- Job: the body of a toy quadcopter. It gives the look of a twin-fin fighter jet and takes knocks against walls and people.
- Datum: rotor centre on the floor; nose toward −y, z up.
- Propellers: 41 mm across, blades at z 28, axes at (0, ±53) and (±45, 0). They need free air above and below.
- Frame below: deck 29 × 50 mm with its top at z 20.5; a rim 24.9 × 47.5 mm stands on it. Four arms, 4.6 mm wide, run out to the motors, no higher than the deck.
- Battery bay: 29 × 50 mm, from the deck down to z 8.5.
- Cover above: 29 × 50 mm, screwed to posts on the frame that stop its underside at z 30.
- Aerial: 31 mm of wire, leaving (−10.2, 10) at z 24, 140° from +x, and sinking evenly to z 22 at its tip.
- Landing loads go into the frame.
- Limits: 280 × 210 × 50 mm, 24 g.
- 100,000 a year; no steam at the moulds.

A soft body under 24 g points to bead foam. With no steam, a weighed charge is fused as the mould closes, at about 150 g/L. A solid body would be too heavy, so pockets from below hollow it to walls of about 4 mm. That leaves about 135 cm³, or 20 g. Belly pockets as long as the intake trunks would break out at the trunks' front and rear ends, so they end about 4 mm inside the outer skin. The chin stays solid: near y −80 the belly is only about 18 mm to a side, so a pocket out to x 19 would cut through its flanks, and one with full walls would save less than 0.1 g. Sound walls in both places cost about 1.6 g.

The mould parts at the wing's edge, z 23.5. Hull and fins lean 2° away from that plane, and all pockets open downward. Fins are 8 mm thick and the wing-tip missiles 8.6 mm across, since thin foam would tear in a crash. The missiles' own fins, 3 mm thick, are the most likely to go.

The four openings are 46 mm at the parting, which leaves 2.5 mm round the propellers. But the wing's top falls to z 26 on the outer side of the side openings, so the blades at z 28 would run bare above it, where a hand or face can meet them. So a foam rim, 4 mm wide at its foot, rises to z 31 round all four openings. It adds about 1 g, which is counted in the body's 20 g, still under 24 g. Slots 5.2 mm wide, open below, let the body drop over the arms.

Round the 25.2 × 47.8 mm hatch a ledge lies between deck and cover. It is 10.1 mm thick in a 9.5 mm gap, so the 0.6 mm squeeze holds the body without glue. A narrow slot leads the aerial out into the belly pocket. Held 4 mm inside the skin, that pocket ends near y 26, short of the aerial's tip at about (−33, 29), and the foam would come down on the wire. So the slot runs on beyond the pocket, open below and with its roof at z 23.3, to 32 mm from the aerial's start.

The part in build123d (millimetres):

```python
"""Airframe."""

import math
from bisect import bisect
from functools import cache
from itertools import accumulate
from build123d import *

ADD, CUT, KEEP = Mode.ADD, Mode.SUBTRACT, Mode.INTERSECT
DRAFT, FOAM_DRAFT = 1, 2
WING_ARM, LONG_ARM = 45, 53
ROTORS = [("nose", (0, -LONG_ARM), -90, -1, -4), ("left", (WING_ARM, 0), 0, 1, 67),
          ("tail", (0, LONG_ARM), 90, -1, -42), ("right", (-WING_ARM, 0), 180, 1, -57)]
DUCT_D = 46
GUARD_TOP = 31  # of the rims round the openings, above the blades
PARTING, WING_UNDER, EDGE_ROUND = 23.5, 21, 1.2
PLANFORM = [(7, -98.5, 2), (25.5, -82, 4), (28.5, -53, 8), (88, -12.5, 2), (88, 26.5, 2), (35.5, 50, 2), (57.5, 65, 3), (57.5, 90, 3),
            (22, 86, 20), (12, 86, 1), (8, 90.5, 2)]  # x, y, corner radius
BACK_X = (0, 11, 22, 33, 46, 68, 95)
BACK = [(-104, 27, 26, 25, 25, 25, 25, 25),  # y, then the height of the back at each BACK_X
        (-80, 31.5, 30, 26.5, 25, 25, 25, 25),
        (-55, 33.5, 32.5, 29, 26, 25.5, 25.5, 25.5),
        (-30, 33.5, 32.5, 30, 27.5, 26.5, 25.5, 25.5),
        (-5, 33, 32.5, 30, 28, 27, 26, 25.5),
        (20, 32.5, 32, 30, 28, 27, 26, 25.5),
        (45, 30.5, 30, 28.5, 27, 26, 25.5, 25.5),
        (70, 27, 27, 26.5, 26.5, 26, 25.5, 25.5),
        (95, 25.5, 25.5, 25.5, 25.5, 25.5, 25.5, 25.5)]
NOSE = [(-147, 5.6, 19, PARTING, 28, 2), (-131, 8.7, 16.5, PARTING, 31, 2), (-114, 10.3, 15, PARTING, 32.5, 2),
        (-98, 11.2, 14, PARTING, 33, 2), (-84, 10, 14, PARTING, 34, 2), (-68, 7, 15, PARTING, 34, 2)]
NOSE_TIP = 6
CANOPY = [(-131, 3.9, 25, 29, 33.5, 2), (-120, 6, 25, 29, 36.5, 2), (-104, 7, 25, 29, 38, 2), (-92, 6.2, 25, 29, 37.3, 2), (-85, 4.8, 25, 29, 36, 2)]
CANOPY_END = 7
BELLY = [(-88, 9, 17, 22, 23, 2.5), (-72, 23, 14, 22, 23, 3), (-52, 27.5, 10, 22, 23, 3.5), (-28, 28, 7.5, 22, 23, 4.5),
         (26, 28, 7.5, 22, 23, 4.5), (55, 27.5, 11, 22, 23, 4), (74, 23, 13.5, 22, 23, 3.5), (84, 18, 17.5, 22, 23, 3)]
TRUNK_X, TRUNK_W = 31, 18  # intake trunks under the wing roots
TRUNK = [(-43, 22), (-41.5, 10), (30, 10), (46, 22)]
POD_X, POD_R = 87.3, 4.3
POD_TIP, POD_FULL, POD_END, POD_RINGS = -26, -15, 34, (-4, 13)
POD_FIN_REACH, POD_FIN_T, POD_FIN_FROM = 6.5, 3, 19
NOZZLE_X, NOZZLE_R = 10, 7.2
NOZZLE_FROM, NOZZLE_STEP = 66, 88
PETALS = [(NOZZLE_STEP, 6.9), (95, 6.7), (100, 5.5)]  # y, radius
FIN_X, FIN_T = 28.5, 8
FIN = [(22, 25), (24, 33), (39, 41), (63, 43.5), (71, 25)]
LINE_W, LINE_DEEP = 1, 0.5
PANEL_LINES = [[(38, 42), (38, 31), (76, 15)], [(76, 25), (76, -15.5), (31, -45.5), (29, -34)], [(78.5, 23), (81.5, 19)], [(66, -14), (70.5, -19)],
               [(36.5, 74), (36.5, 60)], [(50, 83), (50, 71), (40, 63)], [(50, 77), (54, 69)], [(25, -62), (22, -81)],
               [(13, -74), (13, -90)], [(11, -24), (11, -34)], [(11, 24), (11, 34)], [(14, 21.5), (23, 21.5)]]
FOAM_PLAY = 0.3  # round the plastic pieces
FOAM_SQUEEZE = 0.6  # under the cover
NOSE_POCKETS = [([(3.2, -133, 3), (6.3, -100, 0), (5.5, -82, 3)], 27.5), ([(2, -122, 1.8), (3.6, -104, 0), (3.2, -88, 2.5)], 32.5)]
NOZZLE_POCKET, NOZZLE_POCKET_TOP = (5.4, 15, 2.5, (NOZZLE_X, 87)), 26
BELLY_POCKET = [(9, -31), (14, -37), (35, -37), (30, 25), (9, 26.5)]  # ends a wall's thickness inside the intake trunks
BELLY_ROOF, FOAM_WALL = [(9, 27.5), (38, 22.8)], 4  # x, z
HATCH_W, HATCH_L = 25.2, 47.8  # the way through the foam
COVER_W, COVER_L, COVER_R = 29, 50, 2.5
COVER_SEAT = 30
CROWN = [(11.8, 32), (8.5, 34.1), (0, 35)]
DECK_TOP = 20.5
ARM_W = 4.6
BOARD_Z = 26.5
AERIAL = (-10.2, 10)
AERIAL_TURN = 140
AERIAL_SLOT = [(13, BOARD_Z - 1.3), (32, 23.3)]  # reach and roof: out through the ledge, then on beyond the belly pocket


def prism(sketch, z0, z1, draft=DRAFT, mode=ADD):
    """Extrudes a plan from height z0 to z1, up or down. It narrows on its way by the draft; a negative draft widens it."""
    solids = []
    for face in sketch.faces():
        start, end = z0, z1
        if draft < 0:
            face, start, end = Face(face.outer_wire().offset_2d(lean(z1 - z0, -draft), Kind.INTERSECTION)), z1, z0
        face, rise = face if face.normal_at().Z > 0 else -face, (0, 0, abs(end - start))
        solid = Solid.extrude_taper(face, rise, abs(draft)) if draft else Solid.extrude(face, rise)
        solids.append((solid if end > start else solid.mirror(Plane.XY)).moved(Location((0, 0, start))))
    add(solids, mode=mode)


def circles(d, *places):
    with BuildSketch(mode=Mode.PRIVATE) as plan:
        with Locations(*(places or [(0, 0)])):
            Circle(d / 2)
    return plan.sketch


def oblongs(w, l, r, *places):
    with BuildSketch(mode=Mode.PRIVATE) as plan:
        with Locations(*(places or [(0, 0)])):
            RectangleRounded(w, l, r) if r else Rectangle(w, l)
    return plan.sketch


def outline(points, plane=Plane.XY):
    """A polygon through (u, v) or (u, v, corner radius)."""
    with BuildSketch(plane, mode=Mode.PRIVATE) as plan:
        Polygon(*[p[:2] for p in points], align=None)
        for u, v, r in (p for p in points if len(p) > 2 and p[2]):
            fillet(plan.vertices().sort_by_distance((u, v, 0))[0], r)
    return plan.sketch


def both_sides(half):
    return [*half, *[(-p[0], *p[1:]) for p in reversed(half)]]


def lean(height, draft=DRAFT):
    return abs(height) * math.tan(math.radians(draft))


def hull_section(y, half, low, mid, high, n):
    """A section across y, widest at mid; n = 2 is an ellipse, more is fuller. Both halves lean in by the foam's draft."""
    edges = []
    for rise in (high - mid, low - mid):
        slope = min(lean(rise, FOAM_DRAFT), half / 2)
        turns = [k * math.pi / 400 for k in range(401)]
        ups = [abs(math.sin(t)) ** (2 / n) if 0 < k < 400 else 0 for k, t in enumerate(turns)]
        fine = [Vector((half - slope * u) * math.copysign(abs(math.cos(t)) ** (2 / n), math.cos(t)), y, mid + rise * u) for t, u in zip(turns, ups)]
        run = [0, *accumulate((b - a).length for a, b in zip(fine, fine[1:]))]
        spots = [(bisect(run, s := run[-1] * k / 12) - 1, s) for k in range(1, 12)]
        points = [fine[0], *(fine[i] + (fine[i + 1] - fine[i]) * ((s - run[i]) / (run[i + 1] - run[i])) for i, s in spots), fine[-1]]
        ways = [Vector(-slope, 0, way * rise).normalized() * (run[-1] / 12) for way in (1, -1)]
        edges.append(Edge.make_spline(points, ways, parameters=list(range(13)), scale=False))
    return Wire(edges)


def evenly(rows, count):
    """Rows at even steps, on curves through the given ones that never overshoot them."""
    steps = [math.hypot(b[0] - a[0], max(abs(v - u) for u, v in zip(a[1:], b[1:]))) for a, b in zip(rows, rows[1:])]
    rates = [[(v - u) / h for u, v in zip(a, b)] for a, b, h in zip(rows, rows[1:], steps)]
    slopes = [rates[0], *([2 * p * q / (p + q) if p * q > 0 else 0 for p, q in zip(a, b)] for a, b in zip(rates, rates[1:])), rates[-1]]
    out = []
    for i in range(count):
        s, k = i * sum(steps) / (count - 1), 0
        while k < len(steps) - 1 and s > steps[k]:
            s, k = s - steps[k], k + 1
        t, h = s / steps[k], steps[k]
        out.append([(1 + 2 * t) * (1 - t) ** 2 * a + t * (1 - t) ** 2 * h * p + t * t * (3 - 2 * t) * b + t * t * (t - 1) * h * q
                    for a, b, p, q in zip(rows[k], rows[k + 1], slopes[k], slopes[k + 1])])
    return out


def hull(rows, front=0, rear=0, count=26):
    """A smooth body along y through rows; front and rear are the depths of domes beyond the end rows."""
    def dome(row, depth):
        y, half, low, mid, high, n = row
        return [(y + depth * math.sqrt(1 - f * f), half * f, mid + (low - mid) * f, mid, mid + (high - mid) * f, n)
                for f in (0.15, 0.4, 0.65, 0.85) if depth]
    return Solid.make_loft([hull_section(*r) for r in evenly([*dome(rows[0], -front), *rows, *dome(rows[-1], rear)[::-1]], count)])


@cache
def back(sunk=0):
    """All that lies under the crowned back of fuselage, wings and tailplane."""
    wires = []
    for y, *heights in BACK:
        crest = [(x, y, z - sunk) for x, z in zip(BACK_X, heights)]
        crest = [(-x, y, z) for x, y, z in crest[:0:-1]] + crest
        corners = [crest[-1], (BACK_X[-1], y, WING_UNDER), (-BACK_X[-1], y, WING_UNDER), crest[0]]
        wires.append(Wire([Edge.make_spline([Vector(p) for p in crest], parameters=[p[0] for p in crest]),
                           *(Edge.make_line(a, b) for a, b in zip(corners, corners[1:]))]))
    return Solid.make_loft(wires)


def petals(y, r):
    """A nozzle's section: V-grooves part its petals, above and below."""
    points = []
    for a in range(15, 360, 30):
        groove = a % 180 not in (15, 165)
        for turn, deep in ((-6, 0), (0, 0.07), (6, 0)) if groove else ((0, 0),):
            points.append((NOZZLE_X + r * (1 - deep) * math.cos(math.radians(a + turn)), y,
                           PARTING + r * (1 - deep) * math.sin(math.radians(a + turn))))
        if a % 180 == 165:
            points.append((NOZZLE_X + r * math.cos(math.radians(a + 15)), y, PARTING))
    return Face(Wire.make_polygon(points))


def pod():
    """The missile on the left wing tip, with its rings and cross of fins."""
    with BuildPart(mode=Mode.PRIVATE) as missile:
        with BuildSketch(Plane.XY.offset(PARTING)):
            with BuildLine():
                flank = [(POD_X + POD_R, POD_FULL)]
                for y in POD_RINGS:
                    flank += [(POD_X + POD_R, y - LINE_W / 2), (POD_X + POD_R - 0.3, y), (POD_X + POD_R, y + LINE_W / 2)]
                Polyline(*flank, (POD_X + POD_R, POD_END - 6), (POD_X + POD_R - 1.5, POD_END), (POD_X, POD_END), (POD_X, POD_TIP))
                Spline((POD_X, POD_TIP), (POD_X + 0.75 * POD_R, POD_TIP + 4), flank[0], tangents=[(1, 0), (0, 1)])
            make_face()
        revolve(axis=Axis((POD_X, 0, PARTING), (0, 1, 0)))
        blade = both_sides([(3, POD_FIN_FROM), (POD_FIN_REACH, POD_FIN_FROM + 5, 2), (POD_FIN_REACH, POD_END - 1, 1.5)])
        for across, normal in (((1, 0, 0), (0, 0, 1)), ((0, 0, 1), (-1, 0, 0))):
            extrude(outline(blade, Plane((POD_X, 0, PARTING), across, normal)), amount=POD_FIN_T / 2, both=True)
    return missile.part


def drafted_blade(profile, x, thick, root, radius):
    """A fin or trunk: a side profile (y, z), thick at the height root and thinner away from it, its free edges rounded."""
    far = max((z for _, z in profile), key=lambda z: abs(z - root))
    far += math.copysign(1, far - root)
    with BuildPart(mode=Mode.PRIVATE) as blade:
        extrude(outline(profile, Plane.YZ.offset(x)), amount=thick, both=True)
        prism(oblongs(thick, 200, 0, (x, 0)), root, far, FOAM_DRAFT, KEEP)
        fillet([e for e in blade.edges() if abs(e.center().Z - root) > 0.1], radius)
    return blade.part


@cache
def make_airframe():
    with BuildPart() as left:  # the left-hand fittings, mirrored below
        add(pod())
        add(drafted_blade(FIN, FIN_X, FIN_T, FIN[0][1], 1))
        add(drafted_blade(TRUNK, TRUNK_X, TRUNK_W, TRUNK[0][1], 2))
        with BuildSketch(Plane.XZ.offset(-NOZZLE_FROM)):
            with Locations((NOZZLE_X, PARTING)):
                Circle(NOZZLE_R)
        extrude(amount=NOZZLE_FROM - NOZZLE_STEP)
        loft([petals(y, r) for y, r in PETALS], ruled=True)
    with BuildPart() as lines:
        with BuildSketch(Plane.XY.offset(PARTING)):
            for line in PANEL_LINES:
                for (x0, y0), (x1, y1) in zip(line, line[1:]):
                    with Locations(Location(((x0 + x1) / 2, (y0 + y1) / 2), math.degrees(math.atan2(y1 - y0, x1 - x0)))):
                        SlotCenterToCenter(math.hypot(x1 - x0, y1 - y0), LINE_W)
            mirror(about=Plane.YZ)
        extrude(amount=12)
        add(back(LINE_DEEP), mode=CUT)
    with BuildPart() as pockets:  # in the belly, between the ducts
        prism(outline(BELLY_POCKET), BELLY_ROOF[0][1], 5, -FOAM_DRAFT)
        extrude(outline([(0, BELLY_ROOF[0][1]), *BELLY_ROOF, (BELLY_ROOF[1][0], 0), (0, 0)], Plane.XZ), amount=LONG_ARM, both=True, mode=KEEP)
        prism(oblongs(HATCH_W + 2 * FOAM_WALL, HATCH_L + 2 * FOAM_WALL, FOAM_WALL), DECK_TOP, COVER_SEAT, -FOAM_DRAFT, CUT)
        prism(circles(DUCT_D + 2 * FOAM_WALL - 0.6, *[r[1] for r in ROTORS]), 5, COVER_SEAT, -FOAM_DRAFT / 2, CUT)
        prism(oblongs(*NOZZLE_POCKET), NOZZLE_POCKET_TOP, 5, -FOAM_DRAFT)
    with BuildPart() as airframe:
        plan = outline(both_sides(PLANFORM))
        prism(plan, PARTING, CROWN[-1][1], FOAM_DRAFT)
        prism(plan, PARTING, WING_UNDER - 0.5, 12)
        add(back(), mode=KEEP)
        fillet([e for e in airframe.edges() if e.bounding_box().min.Z > PARTING + 0.5], EDGE_ROUND)
        add(lines.part, mode=CUT)
        add([hull(NOSE, front=NOSE_TIP), hull(CANOPY, CANOPY_END, CANOPY_END), hull(BELLY)])
        add([left.part, left.part.mirror(Plane.YZ)])
        for _, place, *_ in ROTORS:
            prism(circles(DUCT_D + 2 * FOAM_WALL, place), PARTING, GUARD_TOP, FOAM_DRAFT)  # the rim that guards the blades
            prism(circles(DUCT_D, place), PARTING, 45, -FOAM_DRAFT / 2, CUT)
            prism(circles(DUCT_D, place), PARTING, 0, -FOAM_DRAFT / 2, CUT)
        seat = oblongs(COVER_W + 2 * FOAM_PLAY, COVER_L + 2 * FOAM_PLAY, COVER_R + FOAM_PLAY)
        prism(seat, COVER_SEAT + FOAM_SQUEEZE, 40, -FOAM_DRAFT, CUT)
        prism(seat, DECK_TOP, 0, -DRAFT, CUT)
        prism(oblongs(HATCH_W, HATCH_L, 2), COVER_SEAT + FOAM_SQUEEZE, DECK_TOP, -DRAFT, CUT)
        for corners, roof in NOSE_POCKETS:
            prism(outline(both_sides(corners)), roof, 10, -FOAM_DRAFT, CUT)
        for reach, roof in AERIAL_SLOT:  # the aerial's way out
            prism(oblongs(reach, 2.4, 0, (reach / 2, 0)).moved(Location(AERIAL, AERIAL_TURN)), roof, 5, -FOAM_DRAFT, CUT)
        add([pockets.part, pockets.part.mirror(Plane.YZ)], mode=CUT)
        slot = ARM_W + 2 * FOAM_PLAY  # the arms come in from below
        prism(oblongs(2 * WING_ARM, slot, 0), DECK_TOP, 0, -FOAM_DRAFT, CUT)
        prism(oblongs(slot, 2 * LONG_ARM, 0), DECK_TOP, 0, -FOAM_DRAFT, CUT)
    return airframe.part


result = make_airframe()
```
